Beside the electronics box of a tracked crawler stands a 4 mm side plate, 80 mm high. It needs a stiffening upright on its outer face, which also gives crews somewhere above the plate to fix cable ties or small brackets without drilling.

Heights are from the plate's lower edge:

- 5.5 mm holes in the plate at 10 and 63 mm, on one vertical line.
- Behind the lower hole is a spacer tapped M5; its screw comes from outside.
- The upper hole can be reached only from behind the plate, with an M5 × 12 screw.
- The free part should rise at least 50 mm above the plate.
- Running track pads pass 23 mm out from the plate's outer face; at the upright they cross above the plate, roughly 90 to 120 mm up.
- A fixed drive housing, 56 mm in diameter, crosses the plate at a right angle. Its axis is 79 mm up and 39 mm from the line of the holes, toward the crawler's rear.
- A hand may pull the top sideways with 50 N.
- Mud, water and hosing.

We need 40 a year.

Somewhere to fix things without drilling means a slotted bar. A 20 × 20 mm extrusion in 6063-T6 has a 6 mm slot on every face and leaves 3 mm to the running pads and 1 mm to the drive housing.

Not every slot can be used, though. Above the plate the outer face must stay bare but for the straps of cable ties: an M5 button head is 2.75 mm high, and with a 2 mm bracket under it would stand 1.75 mm into the pads' path. Brackets and the heads of cable ties belong on the front face, no further out than the bar itself, and are fitted with the tracks stopped. A tie's strap, about 1.2 mm thick, leaves 1.8 mm to the pads; it goes round the bar at least 10 mm above the plate, where the drive housing is 3 mm away.

It is sawn 135 mm long, so it stands 55 mm above the 80 mm plate. Two 5.5 mm holes cross it, 10 and 63 mm from its foot. The lower one lets a long screw pass from outside into the spacer; its head lies well below the pads. At the upper one a nut sits in the slot, and the tip of the short screw goes on into the cross hole. The post therefore can't slide along its slot if the screw loosens.

A 50 N pull at the top acts 72 mm above the upper screw: 3.6 N m on a section modulus of about 730 mm³, or 5 MPa.

Sawing and one drilling jig make the whole piece; powder coat protects it.

The part in CadQuery (millimetres):

```python
"""Post."""

import cadquery as cq

CLEAR = {2.5: 2.9, 3: 3.4, 4: 4.5, 5: 5.5}
BAR, BAR_CORE = 20, 4.2
BAR_SIDE = [(9, 10), (3.1, 10), (3.1, 8.2), (5.5, 8.2), (5.5, 6.6), (2.9, 4), (-2.9, 4), (-5.5, 6.6), (-5.5, 8.2), (-3.1, 8.2), (-3.1, 10), (-9, 10)]
RAIL_Z = 82
DECK_Z = RAIL_Z - BAR / 2
MAST_BOLT_Z = (105, 135)
POST_TOP = 207


def bar_outline():
    return [(x * c - y * s, x * s + y * c) for c, s in ((1, 0), (0, 1), (-1, 0), (0, -1)) for x, y in BAR_SIDE]


# lies along z; heights of its cross holes
length = POST_TOP - DECK_Z
across_y = (RAIL_Z - DECK_Z, MAST_BOLT_Z[1] - DECK_Z)

cross_holes = (
    cq.Workplane("XZ")
    .pushPoints([(0, z) for z in across_y])
    .circle(CLEAR[5] / 2)
    .extrude(BAR / 2, both=True)
)

result = (
    cq.Workplane("XY")
    .polyline(bar_outline())
    .close()
    .circle(BAR_CORE / 2)
    .extrude(length)
    .cut(cross_holes)
)
```
